A watch is set by holding down a small control with a pen tip. It must not be pressed by accident in wear.

Measured outward from the mouth of its bore:
- Bore 1.4 mm, from 0 to −1.6. Its mouth is the end of a collar 2.2 mm in diameter.
- Round the collar lies a well, 4.2 mm in diameter, with its floor at −1. The case's side is at +1.6.
- Return spring in the well: 2.9 mm outside, 0.25 mm wire, 2.25 mm long at rest, 1.4 N.
- O-ring 0.7 × 0.4, which stays in the bore.
- E-clip of size 0.8, 0.2 mm thick, bearing at −1.6.
- Switch cap at −2.3, to be met after 0.1 mm.

The stroke is 0.8 mm and ends on the case, also under 50 N. Expect sweat and 3 bar of water. 20,000 a year.

Everything about this part is round, so it is turned from stainless 316 bar, grooved and parted off in one chucking. That keeps head, stem and grooves concentric.

The head is 4.1 mm across in the 4.2 mm well and ends at +1.6, level with the case, so nothing stands out for a sleeve or a bent wrist to press. It is 0.35 mm thick.

Under it is a shoulder 2.2 mm across and 0.45 high, which fits inside the spring's 2.4 mm bore. The spring bears on the head around it. After 0.8 mm the shoulder lands on the case's collar. With the bore's mouth chamfered to 1.6 mm, about 1.8 mm² touch, so 50 N gives 28 MPa.

The O-ring groove is 0.78 mm in diameter, for a squeeze of about 20%, and its centre lies at −0.4, so the ring stays in the bore to the end of the stroke. The clip's groove is 0.4 wide for a 0.2 clip, which leaves room to snap it on. The tip stops at −2.2.

CAD program (CadQuery, mm):

```python
"""Setting pusher. Flush with the flank. Its spring bears under the head, and its collar ends the stroke."""

import cadquery as cq

LEAD = 0.1
RIB_R = 18.8
STROKE = 0.8
SEAT_R = 20.4
STEM_D = 1.35
STEM_NECK_D = 1.25
STEM_L = 2.2
SEAL_GROOVE_D = 0.78
SEAL_GROOVE_W = 0.5
SEAL_AT = -0.4
CLIP_ID = 0.8
CLIP_T = 0.2
CLIP_GROOVE_W = 0.4
PUSHER_HEAD = (4.1, 0.35)
PUSHER_COLLAR = (2.2, 0.45)
CLIP_AT = RIB_R - SEAT_R


def groove(diameter, width, z):
    """The ring to cut from the stem, from z upwards."""
    return (
        cq.Workplane("XY", origin=(0, 0, z))
        .circle(STEM_D)
        .circle(diameter / 2)
        .extrude(width)
    )


def stem():
    """Grooved for its O-ring and its clip. Only the land between them bears, so the guide reaches from there to the head in its pocket."""
    return (
        cq.Workplane("XY", origin=(0, 0, -STEM_L))
        .circle(STEM_D / 2)
        .extrude(STEM_L + SEAL_AT)
        .faces("<Z")
        .edges()
        .chamfer(LEAD)
        .faces(">Z")
        .workplane()
        .circle(STEM_NECK_D / 2)
        .extrude(STROKE - SEAL_AT)
        .cut(groove(SEAL_GROOVE_D, SEAL_GROOVE_W, SEAL_AT - SEAL_GROOVE_W / 2))
        .cut(groove(CLIP_ID, CLIP_GROOVE_W, CLIP_AT - CLIP_T))
    )


pusher = (
    cq.Workplane("XY", origin=(0, 0, STROKE))
    .circle(PUSHER_COLLAR[0] / 2)
    .extrude(PUSHER_COLLAR[1])
    .faces(">Z")
    .workplane()
    .circle(PUSHER_HEAD[0] / 2)
    .extrude(PUSHER_HEAD[1])
    .faces(">Z")
    .edges()
    .chamfer(LEAD)
    .union(stem())
)

result = pusher
```
